Please design the ring that houses our vacuum valve's disc. Datum: where pipe axis and stem axis cross.

- Pipes: 220 mm flanges 35 mm apart, eight M10 bolts on 195, straddling the stem. Their seals need flat faces. Bore 150.
- Disc: enters from the front and turns about the stem. Its rim seal, 149.1 free, lies 8.5 ahead of the stem and wants 0.8 squeeze per side, easing as it turns. Its metal sweeps a 73.8 radius.
- Stem: 11.9, in two pressed sleeves, 15 outside, 78 to 92 from the datum.
- Upper gland: 17 bore, from 92.1 to a flat at 107.5. There a neck takes two M5 at ±13 across the pipe and two 5 mm pins at 12.5 radius, on the 45° diagonal from front left to back right, seen from the front.
- Lower flat at 107.5: a sealed cover, two M5 at ±15.5 across the pipe.

Each sleeve carries 900 N. High vacuum inside, baked at 150 °C. 400 a year.

The flanges fix the outside; the work is in the bore. I cut a ring from 304 plate, turn both sides, then drill, mill and bore it.

The seat is 147.4 mm at the seal, which gives 0.85 mm squeeze. It is a cone tangent to the sphere that the seal sweeps, so squeeze falls as the disc turns. It opens to 150 mm behind and narrows to a 147 mm mouth in front. A 149.5 mm lead-in gathers the free seal as the disc goes in.

The stem holes are 12.4 mm and end 2.3 mm short of the seal's line. Outside them the bores grow in steps: 15 mm for the sleeves, then 17 mm above and 16 mm below, so each sleeve drops freely to its seat. A gap of 1.5 mm behind each sleeve takes a puller. The gland's mouth is flared for the stem's seals.

The M5 and pin holes are blind, so they open no path into the vacuum.

CAD program (build123d, mm):

```python
"""Body, drawn lying on its back: from the datum, z runs along the pipe axis to the front and y up the stem."""

from math import cos, radians, sin
from build123d import *

BODY_D, BODY_T, BODY_EDGE = 220, 35, 1  # JB919 DN150 flat faces; the seals lie in the mating flanges
BOLT_CIRCLE, BOLTS, BOLT_HOLE, BOLT_EDGE = 195, 8, 12, 0.7  # JB919 DN150: evenly spaced, for M10
FLAT_AT = 107.5
MOUTH_D, LEAD_D, MOUTH_LEAD = 147, 149.5, 2.5
BORE_D = 150  # behind the seat
SEAT_D, SEAL_Z = 147.4, 8.5  # the seal's track lies ahead of the stem
SEAT_SLOPE = SEAL_Z / (SEAT_D / 2)  # a cone tangent to the seal's swing
SEAT_FRONT = SEAL_Z + (SEAT_D - MOUTH_D) / 2 / SEAT_SLOPE
SEAT_BACK = SEAL_Z - (BORE_D - SEAT_D) / 2 / SEAT_SLOPE
STEM_HOLE = 12.4
SLEEVE_SEAT = 15
SLEEVE_AT = 78
PULLER_GAP = 1.5
GLAND_D, FOOT_BORE, GLAND_DEEP, GLAND_LEAD = 17, 16, 15.4, 0.6  # the sleeves drop through these without touching
BODY_TAP, BODY_DRILL = 11, 13.5
M5 = 5
M5_CORE = 4.2
NECK_PITCH = 26
PIN_SEAT = 4.98
PIN_SUNK = 6
PIN_PILOT = 4.7
PIN_HOLE_DEEP = PIN_SUNK + 1
STOP_R = 12.5
STOP_ANGLE = 225
BLOCK_PITCH = 31
BOLT_PLACES = PolarLocations(BOLT_CIRCLE / 2, BOLTS, 180 / BOLTS).locations
STOP_PLACE = (STOP_R * cos(radians(STOP_ANGLE)), STOP_R * sin(radians(STOP_ANGLE)))
DOWEL_PLACE = (-STOP_PLACE[0], -STOP_PLACE[1])


def pair(pitch):
    return [(-pitch / 2, 0), (pitch / 2, 0)]


face, rim = BODY_T / 2, BODY_D / 2
with BuildPart() as body:
    with BuildSketch(Plane.XZ):
        Polygon((rim - BODY_EDGE, -face), (rim, BODY_EDGE - face), (rim, face - BODY_EDGE), (rim - BODY_EDGE, face),
                (LEAD_D / 2, face), (MOUTH_D / 2, face - MOUTH_LEAD), (MOUTH_D / 2, SEAT_FRONT),
                (BORE_D / 2, SEAT_BACK), (BORE_D / 2, BODY_EDGE - face), (BORE_D / 2 + BODY_EDGE, -face), align=None)
    revolve(axis=Axis.Z)
    for side in (1, -1):
        with Locations(Plane((0, 0, side * face), (1, 0, 0), (0, 0, side))), Locations(*BOLT_PLACES):
            CounterSinkHole(BOLT_HOLE / 2, BOLT_HOLE / 2 + BOLT_EDGE, counter_sink_angle=90)
    for side, pitch, bore in ((1, NECK_PITCH, GLAND_D), (-1, BLOCK_PITCH, FOOT_BORE)):
        flat = Plane((0, side * FLAT_AT, 0), (1, 0, 0), (0, side, 0))
        split(bisect_by=flat, keep=Keep.BOTTOM)
        with Locations(flat):
            Hole(STEM_HOLE / 2, FLAT_AT)
            Hole(SLEEVE_SEAT / 2, FLAT_AT - SLEEVE_AT + PULLER_GAP)
            CounterSinkHole(bore / 2, bore / 2 + GLAND_LEAD, GLAND_DEEP, 60)
            with Locations(*pair(pitch)):
                CounterBoreHole(M5_CORE / 2, M5 / 2, BODY_TAP, BODY_DRILL)
            if side > 0:
                with Locations(STOP_PLACE, DOWEL_PLACE):
                    CounterBoreHole(PIN_PILOT / 2, PIN_SEAT / 2, PIN_SUNK, PIN_HOLE_DEEP)

result = body.part
```
